**Sill under the air inlet of a generator container**

An inlet louvre fills a large opening in the side wall. The sill carries it and anchors the diagonal brace that stiffens the opening. Heights are from the container's underside, depths from the wall's outer face.

- Uprights: 2,716 mm apart, 120 deep. The sill's ends are welded to them.
- Below: the bottom rail (depth 0 to 60) and the floor plate behind it, both with their tops at 170. The sill is welded to the rail.
- Above: the louvre's frame, 100 deep and set 10 in, with its underside at 370.
- Brace: a flat bar 120 x 6 at 42° to the floor, lying on the inner face at depth 120. Its lower end is centred at height 255, 34 from one upright.
- Brace pull: a quarter of a 30 t container is 74 kN, and 74 / sin 42° = 110 kN.
- Rain and spray outside; 120 needed yearly.

The sill fills the wall from the floor to the louvre, 200 mm high and 120 mm deep, and must take 110 kN from the brace on its inner face.

A box section does this in one piece. Its top seats the louvre, its outer wall keeps spray out, and its inner wall is a flat landing for the brace. I saw it to 2,716 mm from S235 section with a 5 mm wall, which costs no tooling at 120 a year.

The wall thickness is checked at the brace. Measured along its middle, the bar laps the sill by about 170 mm, so the weld along both sides and round the end is some 450 mm long. The wall beside it sees 110,000 / (450 x 5) = 49 MPa in shear, where S235 yields at about 136.

From there the 82 kN along the wall passes into the bottom rail by the weld under the sill. The 74 kN upward can't: the rail ends at depth 60, and the sill's underside would have to bend across the 60 mm between the rail and the inner wall. That takes 74,000 x 60 / 2 = 2.2 kNm along each edge, and a 3 mm wall gives way at 235 x 2,716 x 3² / 4 = 1.4 kNm even over its full length. A 5 mm wall would stand 4.0 kNm over that length, but the brace pulls on only the last 250 mm or so, which stand 0.4 kNm.

So the upward pull goes into the near upright by the weld at the sill's end. A 3 mm wall would see 74,000 / (200 x 3) = 123 MPa there. That is only 10% under yield, too little for a container that hangs from a crane. The wall is therefore 5 mm, which brings this down to 74 MPa.

CAD program (FreeCAD, mm):

```python
"""Inlet sill. x and y run from the middle of its length and depth; z = 0 is its underside, at height 170."""

import FreeCAD as App
import Part
from FreeCAD import Vector


def both(half):
    return (-half, half)


FRAME = 120  # depth of the wall framing
FLOOR = 170
SILL_THICK = 5  # its end passes the brace's upward pull into the upright
INLET_X, INLET_Z = (318, 3034), (370, 2648)
INLET_BAY = (INLET_X[1] - INLET_X[0]) / 2


def block(x, y, z, radius):
    """A block between the given limits, with its edges along X rounded."""
    length = max(x) - min(x)
    box = Part.makeBox(length, max(y) - min(y), max(z) - min(z),
                       Vector(min(x), min(y), min(z)))
    edges = [e for e in box.Edges if e.BoundBox.XLength > length / 2]
    return box.makeFillet(radius, edges)


x = 2 * INLET_BAY
y = FRAME
z = INLET_Z[0] - FLOOR
wall = SILL_THICK

outer = block(both(x / 2), both(y / 2), (0, z), 2 * wall)
inner = block(both(x / 2), both(y / 2 - wall), (wall, z - wall), wall)

result = outer.cut(inner)
Part.show(result)
```
